- Sits on a jig table between two fence battens and keeps them at their pitch; each gap has two.
- Datum: the middle between the battens, on the deck.
- Battens: 90 wide, up to 93 as sawn, 25 thick, centred 299 to either side. They are dropped in by hand.
- Slats lie across the battens, so nothing may reach 25 above the deck.
- A comb on edge, 12 thick, crosses some of the spacers 232 from the middle. Its notch there is 32 wide and 21 high.
- The deck is 18 mm plywood, open from below.
- Knocked by boards; damp treated timber.
- 18 a year.

Its two ends are the working faces. The battens' centres are 598 mm apart; less 90 mm of batten and 4 mm of play, that leaves a length of 504 mm. A batten 3 mm over size still drops in.

The section is plain flat bar, 30 x 20 mm. It passes under the comb's notch with 1 mm to spare on each side and on top, and stays 5 mm below the slats. Yet it stands 20 mm up the side of a 25 mm batten, enough to stop it squarely.

Sawing to length and drilling two holes is all the work. Aluminium 6061 leaves no rust stains on damp boards, and anodising shields it from the salts in treated timber. The 6.6 mm holes take M6 button head screws through the deck. Their heads are 3.3 mm high and end 23.3 mm above the deck; a cap head, 6 mm high, would reach 26 mm and break the limit of 25. The screws are 200 mm from the middle, so their heads keep about 20 mm from the comb.

The part in FreeCAD (millimetres):

```python
"""Batten spacer. The origin is the centre of the bar, 10 above the deck."""

import FreeCAD as App
import Part
from FreeCAD import Vector

TIMBER_PLAY = 4  # sawn boards run up to 3 over size (EN 336)
BATTEN = (90, 1680, 25)
BATTEN_PITCH = 598
SPACER = (BATTEN_PITCH - BATTEN[0] - TIMBER_PLAY, 30, 20)
SPACER_HOLES = (-200, 200)
CLEAR = {4: 4.5, 5: 5.5, 6: 6.6, 8: 9, 10: 11, 12: 13.5, 16: 18}
DOWN = Vector(0, 0, -1)


def holes(shape, d, points, way, depth):
    """Holes from points along a way."""
    return shape.cut([Part.makeCylinder(d / 2, depth, p, way) for p in points])


spacer = Part.makeBox(*SPACER, Vector(*SPACER) * -0.5)
spacer = holes(spacer, CLEAR[6], [Vector(x, 0, SPACER[2] / 2) for x in SPACER_HOLES], DOWN, SPACER[2])

result = spacer
Part.show(result)
```
